- Completes the front frame of a sheet-metal switch box, once along the top and once along the bottom, so that the door's seal has a face to press on all round.
- The box's sides end in front lips 2 mm thick, whose inner edges are 334 mm apart.
- Top and bottom sheets close the box 360 mm apart and meet this part's outer edge.
- The foam seal is 12 mm wide. Its outer edge runs 8 mm inside the top and bottom sheets.
- The seal must not cross a step.
- Devices are fitted through the front, so the opening should stay large.
- Load: the squeezed foam only.
- 120 a year.

The foam covers a band from 8 to 20 mm inside the top or bottom sheet. A strip 22 mm wide backs all of it with 2 mm to spare, and takes no more from the opening than that.

Its length is the 334 mm between the side lips. It butts against them and is 2 mm thick like them, so all four sides of the frame lie in one plane. The foam crosses the butt welds at both ends, where a standing bead would be a step and let dust past. These two welds therefore run across the strip's full width without a gap and are ground flush at the front before coating; then the seal meets no step. The foam presses too lightly to bend a strip that is welded along its outer edge and at both ends.

DC01 sheet is laser-cut to a plain rectangle. Folding this edge from the top sheet would save a weld, but would leave gaps at the corners, just where the seal turns. It is powder-coated together with the box.

The model, in build123d:

```python
"""Box sill."""

from build123d import *

CENTRE = [(0, 0)]


def pair(middle, span):
    return middle - span / 2, middle + span / 2


def shifted(points, origins):
    return [(x + u, y + v) for u, v in origins for x, y in points]


def size(span):
    return span[1] - span[0]


BOX = (380, 300, 360)
BOX_T = 2
BOX_LIP = 22
XY = Plane.XY
CUT = Mode.SUBTRACT


def rod(d, z0, z1, points=CENTRE, plane=XY, mode=Mode.ADD):
    with Locations(*[plane.location * Pos(x, y, (z0 + z1) / 2) for x, y in points]):
        Cylinder(d / 2, abs(z1 - z0), mode=mode)


def bore(d, z0, z1, points=CENTRE, plane=XY):
    rod(d, z0, z1, points, plane, CUT)


def slab(xs, ys, zs, r=0, plane=XY, mode=Mode.ADD, points=CENTRE, taper=0):
    """A block between two values on each axis of the plane, its upright edges rounded by r."""
    with BuildSketch(plane.offset(zs[0])) as outline:
        with Locations(*shifted(points, [(sum(xs) / 2, sum(ys) / 2)])):
            RectangleRounded(size(xs), size(ys), r) if r else Rectangle(size(xs), size(ys))
    extrude(outline.sketch, amount=size(zs), taper=taper, mode=mode)


def prism(corners, zs, r=0, plane=XY, mode=Mode.ADD):
    with BuildSketch(plane.offset(zs[0])) as outline:
        Polygon(*corners, align=None)
        if r:
            fillet(outline.vertices(), r)
    extrude(outline.sketch, amount=size(zs), dir=plane.z_dir, mode=mode)


def plate(outline, t, *holes, r=0):
    """A flat piece on z = 0: a rectangle (xs, ys) or a list of corners, with (diameter, points) holes."""
    with BuildPart() as piece:
        slab(*outline, (0, t), r) if len(outline) == 2 else prism(outline, (0, t), r)
        for d, points in holes:
            bore(d, 0, t, points)
    return piece.part


BOX_HALF = (BOX[0] - BOX_T) / 2

result = plate((pair(0, 2 * (BOX_HALF - BOX_LIP)), (0, BOX_LIP)), BOX_T)
```
